The motor electronics of an indoor robot must come out of its rear in one piece and close the opening behind them. Sizes are from centreline, floor and the bulkhead's outer face. The opening reaches ±83 and 197 up, widening to ±90 below 70; M4 threads stand at ±100, 115 and 160 up. Inside, two runners from 8 to 178 deep have 4 mm grooves, 61.5 to 65.5 up, from ±80 to ±89.5, each crossed by an M4 stop screw at ±86.7, 38 deep. Lying on it: a drive (130 x 90, M4 at 142 x 70), two contactors and a precharge module (M4, 56 apart). On its outer face: a controller 158 up (M4 at 90 x 64) and a charging block 91 up (M4, 90 apart), both with plugs facing inward, and four cover spacers at ±72, 71 and 206 up; behind the upper two, the bulkhead has 10 mm holes that clear their nuts. The units weigh 1.5 kg; 50 a year.

One sheet of 3 mm 5052-H32 with a single bend makes both the lid and the shelf. The runners carry the shelf's edges, so the bend only has to take the pull of a hand and, with the drawer out, the weight of what hangs on the lid.

The shelf is 168 mm wide and lies 4 mm deep in each groove, with 0.5 mm of play above and below. That width passes the stop screws. Two lugs at its inner end reach to ±89 and do not, so the drawer stops after about 126 mm with some 47 mm still in the runners; with the screws out, it comes free.

The lid reaches ±91, with wings to ±110 for the four screws. Windows of 110 x 50 and 26 x 16 mm let the plugs of controller and charging block through. The units on the shelf are screwed into pressed-in M4 nuts, so nothing has to be held from below. It is cut by laser, bent, tumbled and powder-coated.

The part in build123d (millimetres):

```python
"""Drive drawer. The rear lid, drawn facing forward; drive, contactors, controller and charging block come out with it.
The bulkhead's outer face is at y = -303, and +y leads into the robot; z is measured from the floor."""

from build123d import *

CLEAR = {2.5: 2.9, 3: 3.4, 4: 4.5, 5: 5.5, 6: 6.6, 8: 9}  # ISO 273 medium
CLINCH = {3: (4.2, 6.3, 1.5), 4: (5.4, 7.9, 2), 5: (6.4, 8.7, 2), 6: (8.7, 11, 4)}  # shank, body, height
FRAME_T = 3
GROUND_CLEAR, DECK_Z = 55, 222
TUB_Y = 300
TUB_TOP = DECK_Z - FRAME_T
BULKHEAD_Y = TUB_Y + FRAME_T
BOX_SCREWS = [(x, z) for x in (-72, 72) for z in (71, 206)]
LID_X = 91
LID_WING = (110, 102, 173)
LID_SCREWS = [(x, z) for x in (-100, 100) for z in (115, 160)]
LID_Y, TONGUE_X, TONGUE_Z, DRAWER_X, DRAWER_Y = BULKHEAD_Y + FRAME_T, 62, 62, 84, (122, 288)
DRAWER_LUG = (89, 15)
CONTROLLER_Z, CONTROLLER_SCREWS = 158, [(x, z) for x in (-45, 45) for z in (-32, 32)]
DOCK_Z, DOCK_SCREWS, DOCK_PLUG = 91, [(-45, 0), (45, 0)], (0, 13)
UNITS = {
    "Servo drive": ((130, 90, 32), (142, 70), (0, 240)),
    "Contactor": ((44, 44, 56), (0, 56), (-55, 157), (55, 157)),
    "Precharge module": ((50, 44, 28), (0, 56), (0, 157)),
    "Main fuse": ((26, 50, 28), (0, 62), (-101, -256)),
    "Brake relay": ((26, 56, 30), (0, 68), (101, -81), (-101, -81)),
    "Charge guard": ((50, 44, 28), (0, 56), (-208, 195)),
    "Battery guard": ((62, 44, 28), (74, 0), (0, 178)),
    "Negative busbar": ((44, 66, 14), (0, 78), (208, 198)),
    "Braking resistor": ((30, 56, 16), (0, 68), (-208, -19)),
    "Converter 24 V": ((48, 48, 22), (0, 60), (212, -19), (212, -105)),
    "Computer": ((190, 130, 55), (202, 100), (0, 75)),
    "Router": ((70, 100, 26), (50, 112), (-206, 85)),
    "Converter 19 V": ((74, 74, 32), (58, 86), (-135, -130)),
    "Converter 12 V": ((74, 110, 32), (58, 122), (135, -130)),
    "Safety relay": ((45, 100, 75), (0, 112), (218, 85)),
    "Amplifier": ((50, 64, 20), (0, 76), (-212, -105)),
}
DRAWER_UNITS = ("Servo drive", "Contactor", "Precharge module")
UP = Vector(0, 0, 1)
CUT = Mode.SUBTRACT


def grid(pitch, centre=(0, 0)):
    return sorted({(centre[0] + i * pitch[0] / 2, centre[1] + j * pitch[1] / 2) for i in (-1, 1) for j in (-1, 1)})


def symmetric(half):
    """The corners of one half of an outline, and those of its mirror image."""
    return half + [(-u, *rest) for u, *rest in half[::-1]]


def across(y):
    """The upright plane at y, with x and z as its coordinates; it faces forward."""
    return Plane.XZ.offset(-y)


def block(x0, x1, y0, y1, z0, z1, r=0, mode=Mode.ADD, plane=Plane.XY):
    """A block between two corners, with its upright edges rounded."""
    with BuildSketch(plane.offset(z0)) as base:
        with Locations(((x0 + x1) / 2, (y0 + y1) / 2)):
            RectangleRounded(abs(x1 - x0), abs(y1 - y0), r) if r else Rectangle(abs(x1 - x0), abs(y1 - y0))
    extrude(base.sketch, z1 - z0, mode=mode)


def pad(size, centre, z0, z1, r=0, mode=Mode.ADD, plane=Plane.XY):
    block(centre[0] - size[0] / 2, centre[0] + size[0] / 2, centre[1] - size[1] / 2, centre[1] + size[1] / 2, z0, z1, r, mode, plane)


def bosses(points, d, z0, z1, plane=Plane.XY, mode=Mode.ADD):
    with Locations(*[plane.location * Pos(u, v, (z0 + z1) / 2) for u, v in points]):
        Cylinder(d / 2, abs(z1 - z0), mode=mode)


def holes(points, d, z0, z1, plane=Plane.XY):
    bosses(points, d, z0, z1, plane, CUT)


def outline(points, plane=Plane.XY):
    """A sketch through corners (u, v), or (u, v, radius) where they are rounded."""
    with BuildSketch(plane) as sketch:
        corners = [p[:2] for p in points]
        area = sum(a[0] * b[1] - a[1] * b[0] for a, b in zip(corners, corners[1:] + corners[:1]))
        Polygon(*(corners if area > 0 else corners[::-1]), align=None)
        for u, v, r in (p for p in points if len(p) > 2 and p[2]):
            fillet(sketch.vertices().sort_by_distance((u, v, 0))[0], r)
    return sketch.sketch


def beside(line, gap):
    """A line of corners shifted to its left."""
    points = [Vector(p[:2]) for p in line]
    normals = [UP.cross(b - a).normalized() for a, b in zip(points, points[1:])]
    shifted = [p + (m + n) * (gap / (1 + m.dot(n))) for p, m, n in zip(points, normals[:1] + normals, normals + normals[-1:])]
    return [(p.X, p.Y) for p in shifted]


def fold(line, t, plane, z0, z1, r=None):
    """Sheet that lies to the left of a line of corners and is bent at each of them, from z0 to z1 off the plane."""
    r = r or t
    turns = [0, *((b[0] - a[0]) * (c[1] - b[1]) - (b[1] - a[1]) * (c[0] - b[0]) for a, b, c in zip(line, line[1:], line[2:])), 0]
    near = [(*p, turn and r + t * (turn > 0)) for p, turn in zip(line, turns)]
    far = [(*p, turn and r + t * (turn < 0)) for p, turn in zip(beside(line, t), turns)]
    extrude(outline(near + far[::-1], plane.offset(z0)), z1 - z0)


def unit_screws(*names):
    return [p for name in names for place in UNITS[name][2:] for p in grid(UNITS[name][1], place)]


def lid():
    """Closes a bulkhead's opening and carries a centre cover; its tongue reaches into the tub."""
    wing, low, high = LID_WING
    half = [(TONGUE_X + 2, TONGUE_Z + 9), (TONGUE_X + 2, GROUND_CLEAR + 2), (LID_X, GROUND_CLEAR + 2, 3), (LID_X, low), (wing, low, 3), (wing, high, 3), (LID_X, high), (LID_X, TUB_TOP - 2, 3)]
    extrude(outline(symmetric(half), across(-BULKHEAD_Y)), FRAME_T)
    holes(LID_SCREWS, CLEAR[4], 0, FRAME_T, across(-BULKHEAD_Y))
    holes(BOX_SCREWS, CLINCH[4][0], 0, FRAME_T, across(-BULKHEAD_Y))


wall, shelf = (0, FRAME_T, across(-BULKHEAD_Y)), (TONGUE_Z, TONGUE_Z + FRAME_T)
with BuildPart() as drawer:
    fold([(-LID_Y, TONGUE_Z + 12), (-LID_Y, TONGUE_Z), (-DRAWER_Y[1], TONGUE_Z)], FRAME_T, Plane.YZ, -TONGUE_X, TONGUE_X)
    block(-DRAWER_X, DRAWER_X, -DRAWER_Y[1], -DRAWER_Y[0], *shelf, 3)
    block(-DRAWER_LUG[0], DRAWER_LUG[0], -DRAWER_Y[0] - DRAWER_LUG[1], -DRAWER_Y[0], *shelf, 3)
    lid()
    holes([(-x, -y) for x, y in unit_screws(*DRAWER_UNITS)], CLINCH[4][0], *shelf)
    holes([(x, CONTROLLER_Z + z) for x, z in CONTROLLER_SCREWS] + [(x, DOCK_Z + z) for x, z in DOCK_SCREWS], CLEAR[4], *wall)
    pad((110, 50), (0, CONTROLLER_Z), 0, FRAME_T, 4, CUT, wall[2])
    pad((26, 16), (DOCK_PLUG[0], DOCK_Z + DOCK_PLUG[1]), 0, FRAME_T, 3, CUT, wall[2])

result = drawer.part
```
